- Locks a folding drone arm by hand, without tools; six to an aircraft, 1,200 a year.
- Datum: the joint face, square to the arm's axis; distances in mm.
- Inboard, the fixed half has an M38 x 1.5 male thread, from 1 to 13 behind the face. Its hinge cheeks begin 18 behind.
- Outboard, the arm has a collar 36.3 across with its shoulder 10 out, then a plain 32 tube. A screw head under the tube starts 34.2 out.
- Locked, it pulls the shoulder inward and holds 16.5 N m of bending.
- Released, it must clear the joint face completely, and stay where it is put on the tube.
- Grit, rain, gloves.

It works as a union nut: a thread at one end and an inward lip at the other. The lip's bore is 32.3 mm, so it slides on the tube but catches the collar's shoulder. The bending pulls on the lip with about 16.5 / 0.036 = 460 N. The thinnest wall in that pull's path is 1.05 mm, under the flutes of the grip. Were it that thin all round, 40.5 over 38.4 mm, it would see 16,500 / 1,250 = 13 MPa, so 6061 is ample.

The sleeve is 33 mm long. Locked, its mouth stops 0.5 mm short of the cheeks. Backed off by 18.7 mm to the screw head, the mouth stands 1.2 mm beyond the joint face, and the arm is free.

A groove in the lip, 34.5 mm across and 2 wide, takes an O-ring of 1.5 mm cord that drags on the tube. Twelve flutes along the outside, 5 mm wide and 1 deep, give fingers a hold. Fine grooves, 1 mm wide and 0.5 deep, would be too small for a gloved finger to catch, and the sleeve would slip in a wet glove. Thread, lip and groove are turned in one chucking, so they run true. Aluminium threads gall on each other, so it is hard anodised.

The model, in CadQuery:

```python
"""Lock sleeve."""

import cadquery as cq

THREAD_D = 38
FLANGE_X = 10
SLEEVE_D = 42.5
SLEEVE_X = (-17.5, 15.5)
FLUTES, FLUTE = 12, (8, 1)  # flute: the cutter's diameter, and how deep it goes, which makes it 5 wide
SLEEVE_BORE, SLEEVE_RELIEF, SLEEVE_LIP, O_GROOVE = 36.4, (38.4, 0.5, 3.5), 32.3, (34.5, 2)  # relief: diameter, from, to
O_RING_X = 13
SLEEVE_OUTSIDE = [(SLEEVE_D / 2 - 0.8, SLEEVE_X[0]), (SLEEVE_D / 2, SLEEVE_X[0] + 0.8), (SLEEVE_D / 2, FLANGE_X + 1), (20, 12.4), (19, 12.4), (19, SLEEVE_X[1] - 0.8), (18.2, SLEEVE_X[1])]

(relief, near, far), (mouth, end) = SLEEVE_RELIEF, SLEEVE_X
inside = [(SLEEVE_LIP / 2 + 0.3, end), (SLEEVE_LIP / 2, end - 0.3), (SLEEVE_LIP / 2, FLANGE_X), (SLEEVE_BORE / 2, FLANGE_X), (SLEEVE_BORE / 2, far), (relief / 2, far), (relief / 2, near),
          (THREAD_D / 2, near), (THREAD_D / 2, mouth + 0.2), (relief / 2, mouth)]

sleeve = (
    cq.Workplane("XY")
    .polyline([(x, r) for r, x in SLEEVE_OUTSIDE + inside])
    .close()
    .revolve(360, (0, 0, 0), (1, 0, 0))
)

o_groove = (
    cq.Workplane("YZ", origin=(O_RING_X, 0, 0))
    .circle(O_GROOVE[0] / 2)
    .extrude(O_GROOVE[1] / 2, both=True)
)

# flutes for gloved fingers
flutes = (
    cq.Workplane("YZ")
    .polarArray((SLEEVE_D + FLUTE[0]) / 2 - FLUTE[1], 0, 360, FLUTES)
    .circle(FLUTE[0] / 2)
    .extrude(20, both=True)
)

result = sleeve.cut(o_groove).cut(flutes)
```
